A small plastic wheel under a robotic mower's nose turns on this part, between the two legs of a fork.

- The legs measure 32 mm over their outsides and 25 mm between them. Both have a 6.1 mm hole.
- The wheel's hub is 24 mm wide with a bore of 6.24 mm, and runs dry.
- In the worst landing the wheel pushes with 170 N.
- It must go in from one side, stay in under vibration, and come out again when the wheel is worn.
- It is splashed with mud and wet grass, and never oiled.
- 16,000 a year are needed.

The holes ask for a 6 mm pin, so what remains is whether that is strong enough, and how it stays in. Taken as a single force midway between the legs, 170 N × 28.5 mm / 4 = 1.2 N m gives 57 MPa. Stainless 304 carries that without hardening, and does not rust into the wheel.

One end has a head 10 mm across and 2 mm high. The other has a groove, 5 mm across and 0.75 mm wide, for a retaining clip that a screwdriver removes. The groove begins 32.2 mm from the head, which leaves 0.2 mm of play over the fork, so the clip never squeezes the legs onto the wheel. The pin runs on to 36 mm to give the groove a solid shoulder, and its tip is chamfered to find the second hole.

Heading from wire suits this shape: the head is upset and the groove rolled, with no turning.

The part in CadQuery (millimetres):

```python
"""Caster axle."""

import cadquery as cq

FORK_GAP = 25
FORK_WALL = 3.5
AXLE_D, AXLE_CLIP = 6, FORK_GAP + 2 * FORK_WALL + 0.2
AXLE = (AXLE_D, 36, 10, 2, AXLE_CLIP, 5, 0.75)  # diameter, length, head's diameter and height, groove's place, diameter and width; its clip is DIN 6799 5


def clevis_pin(d, length, head_d, head, groove_at, groove_d, groove):
    pin = cq.Workplane("XY").circle(d / 2).extrude(-length).faces("<Z").edges().chamfer(d / 10)
    pin_head = cq.Workplane("XY").circle(head_d / 2).extrude(head).faces(">Z").edges().chamfer(head / 4)
    ring = make_ring(groove_d, 2 * d, groove).translate((0, 0, -groove_at - groove))
    return pin.union(pin_head).cut(ring)


def make_ring(bore, outside, high):
    return cq.Workplane("XY").circle(outside / 2).circle(bore / 2).extrude(high)


result = clevis_pin(*AXLE)
```
